Job: let a pool robot's jet head turn half a revolution each time the pump pauses. With water flowing the part must catch a lug on the fixed dome; with the flow off it must swing clear and push on a ramp.

Datum is its hinge, a fixed Ø2 mm pin across the head, at the point where it crosses the head's centreline, 48 mm ahead of the axis on which the head turns. The jet blows forward at 1.35 to 1.8 m/s above it.

- Side faces: 11.3 mm left and 19.5 mm right.
- Roof: 17.1 mm above.
- Head's floor: 3.8 to 5.8 mm below, with a slot 10.2 long and 3.6 wide, centred under the datum.
- Dome's trough: bottom 13.8 mm below, walls 8 mm behind and ahead of the pin's line. Lugs end 1.8 mm behind that line; ramps begin 1.8 mm ahead of it. The tops of both are 7 mm below the pin.
- Return spring: inside Ø5.6, on the right; 1.5 N mm at rest, 3 N mm after 60°.

The lug's push is 0.6 N. Grit and chlorine are present. 50,000 a year.

Flow has to become a position, so the part is a blade above the pin and a tail below it, moulded in one piece.

The blade is 22 mm wide and 16.5 mm high, which fills the height under the roof to 0.6 mm. Upright in a 1.35 m/s jet it feels about 0.33 N, or 2.7 N mm, and starts to move against 1.5. Whether it lies fully down against 3 N mm must be tested.

The tail is Ø3 with a ball end and reaches 13 mm below the pin. It is set 30° to the blade: at rest it points forward to the ramps, and laid down it points back to the lugs. Halfway it hangs plumb and passes between them with 0.3 mm on each side.

A Ø5 hub extends to the right to carry the spring. Acetal turns on the wet pin without grease. The bore is at least 2.3 mm, so grit does not jam it.

The model, in CadQuery:

```python
"""Latch vane."""

from math import radians, tan
import cadquery as cq

FINE_DRAFT = 0.6  # degrees: on ribs, bores and deep cores
VANE_W = 22
VANE_H = 16.5
VANE_T = 2
VANE_RANGE = 60
VANE_TAIL = 11.5
VANE_TAIL_D = 3
VANE_HUB_D = 5
VANE_PIN_D = 2
CHEEKS_X = (-11.3, 19.5)


def lean(height, angle):
    return height * tan(radians(angle))


def post(d, x0, x1, angle=FINE_DRAFT):
    """A round boss or core pin along X, d across at x = 0."""
    return (
        cq.Workplane("XY")
        .polyline([
            (x0, 0),
            (x0, d / 2 - lean(abs(x0), angle)),
            (0, d / 2),
            (x1, d / 2 - lean(abs(x1), angle)),
            (x1, 0),
        ])
        .close()
        .revolve(360, (0, 0, 0), (1, 0, 0))
    )


def make_latch_vane():
    """The pallet of an escapement. 
    With the pump off its spring swings the tail out, and the tail cams the head 4 degrees past the lug that held the head, with 7 N mm against 0.4 of friction."""
    blade = (
        cq.Workplane("YZ")
        .center(0, VANE_H / 2)
        .rect(VANE_T, VANE_H)
        .extrude(VANE_W / 2, taper=FINE_DRAFT)
    )
    blades = blade.union(blade.mirror("YZ"))
    hub = post(VANE_HUB_D, -VANE_W / 2, CHEEKS_X[1] - 0.3)
    tail = (
        cq.Workplane("XY", origin=(0, 0, -VANE_TAIL))
        .circle(VANE_TAIL_D / 2)
        .extrude(VANE_TAIL)
        .union(cq.Workplane("XY").sphere(VANE_TAIL_D / 2).translate((0, 0, -VANE_TAIL)))
        .rotate((0, 0, 0), (1, 0, 0), VANE_RANGE / 2)
    )
    bore = post(VANE_PIN_D + 0.3, *CHEEKS_X, -FINE_DRAFT)
    return blades.union(hub).union(tail).cut(bore)


result = make_latch_vane()
```
